- Carries one row of magnets on a servo motor's shaft and closes their magnetic circuit.
- Two sit end to end, turned 3 degrees apart, inside a stator stack 40 mm long.
- Shaft: plain ground seat, 10.02 mm diameter, no keyway.
- Magnets: ten per row, bonded on, evenly spaced. Each spans 32 degrees, is 19.8 mm long, has an inner radius of 8.3 mm and is 0.6 mm thick at its edges.
- Torque: 0.95 N m at peak, both ways, up to 6000 rpm.
- The number needed is 100,000 a year.

Nothing in this shape changes along its length, so it can be pressed from iron powder straight to form, ribs included, and sintered. Only the bore is finished, by sizing.

The length is 20 mm, half the stack. The outside is 16.6 mm, to match the magnets' inner radius.

The magnets leave 4 degrees between them, which is 0.58 mm at that radius. Ten ribs, 0.5 mm wide, stand in those gaps and space the magnets during bonding. They are 0.35 mm high, below the 0.6 mm magnet edges, so a wrap round the magnets doesn't touch them.

The 10 mm bore is 0.02 mm smaller than the shaft seat, and the press fit alone carries the torque. Even 10 MPa of grip over 10 x 20 mm, at a friction of 0.1, holds 3.1 N m. No key is needed, so the 3 degree offset is simply set in the pressing fixture.

The part in build123d (millimetres):

```python
"""Rotor core."""

from build123d import *

STACK_L = 40
POLES = 10
CORE_D = 16.6
CORE_BORE = 10
ROW_L, RIB_W, RIB_H = STACK_L / 2, 0.5, 0.35
MIN_Z = (Align.CENTER, Align.CENTER, Align.MIN)


def rotor_core_section():
    with BuildSketch() as section:
        Circle(CORE_D / 2)
        with PolarLocations(CORE_D / 2, POLES, 180 / POLES):  # ribs that space the magnets
            Rectangle(2 * RIB_H, RIB_W)
    return section.sketch


with BuildPart() as core:
    extrude(rotor_core_section(), ROW_L)
    Cylinder(CORE_BORE / 2, ROW_L, align=MIN_Z, mode=Mode.SUBTRACT)

result = core.part
```
